This upright shaft carries the undriven chain wheel of a slat conveyor and turns at up to 20 rpm in a wet hall.

Heights are from the conveyor's underside. Two sealed 6005 bearings (25 x 47 x 12) sit in a fixed tower, with their lower faces at -43 and 110 mm. The tower is 40 mm wide inside between them. The lower bearing must hold the shaft both ways, and the upper one has only side load to carry.

The wheel has a 25 mm bore from 125 to 161.5 mm, and a keyway for a parallel key 8 x 7 x 25. A 3 mm ring lies between it and the upper bearing. A washer on top, with an M8 screw into the shaft, presses the wheel down.

The chain pulls sideways with up to 1.8 kN, 149 mm high. Nothing may reach lower than -50 mm. One per machine, 60 a year.

The pull acts 33 mm above the middle of the upper bearing, so the shaft bends most there: 1.8 kN × 33 mm = 59 N m, or 39 MPa in the 25 mm seat. Stainless 304 bears that easily and doesn't rust. The shaft is turned from bright bar, with the bearing seats cut from either end.

Between the bearings it is 30 mm thick. This gives each inner ring a shoulder and stays clear of the 40 mm tower. The lower ring is held between its shoulder and a circlip, and so locates the shaft. Both seats are 25.01 mm, a light press.

Above them the shaft drops to 24.96 mm, so the wheel slides on by hand. The key's seat is 4 mm deep. The top ends at 161 mm, half a millimetre under the wheel's face, so that the washer presses on the wheel and not on the shaft. An M8 thread, 22 mm deep, takes its screw.

CAD program (OpenSCAD, mm):

```openscad
// Idler shaft.

$fn = 96;
eps = 0.01;

CIRCLIP = [23.9, 1.3];  // groove diameter and width for a 25 mm shaft

TRACK_TOP = 162;
BLOCK_H = 50;
BEARING = [25, 47, 12];  // 6005; the upper one lies right under the wheel, and bears 1.2 times the chain's pull
BEARING_ZS = [110, -43];
TOWER_TOP = BEARING_ZS[0] + BEARING[2];
SHAFT_SEAT = BEARING[0] + 0.01;
SHAFT_D = 30;
WHEEL_Z = 125;
WHEEL_TOP = TRACK_TOP - 0.5;
WHEEL_KEY = [8, 7, 25];
WHEEL_KEY_AT = [BEARING[0] / 2 - 4, WHEEL_Z + 18];  // floor, z

seat = SHAFT_SEAT / 2;
hub = BEARING[0] / 2 - 0.02;
top = WHEEL_TOP - 0.5;
low = 0.5 - BLOCK_H;
shoulder = BEARING_ZS[1] + BEARING[2];

// Under the face at z.
module circlip_groove(d, z) {
    groove = CIRCLIP[0];
    wide = CIRCLIP[1];
    rotate_extrude()
        translate([groove / 2, z - wide])
            square([d - groove, wide]);
}

// The seat of a parallel key, on the +x side of a shaft along z.
module key_seat(size, floor, z) {
    w = size[0] - 0.02;  // P9
    h = size[1];
    length = size[2];
    hull()
        for (side = [-1, 1])
            translate([floor, 0, z + side * (length - w) / 2])
                rotate([0, 90, 0])
                    cylinder(d = w, h = h);
}

difference() {
    // shaft seats 6005
    rotate_extrude()
        polygon([
            [0, low], [seat - 0.5, low], [seat, low + 1.5], [seat, shoulder],
            [SHAFT_D / 2, shoulder], [SHAFT_D / 2, BEARING_ZS[0]], [seat, BEARING_ZS[0]],
            [seat, TOWER_TOP], [hub, TOWER_TOP + 1], [hub, top - 1], [hub - 1, top], [0, top]
        ]);
    circlip_groove(BEARING[0], BEARING_ZS[1]);
    translate([0, 0, top - 22])
        cylinder(d = 8, h = 22 + eps);
    key_seat(WHEEL_KEY, WHEEL_KEY_AT[0], WHEEL_KEY_AT[1]);
}
```
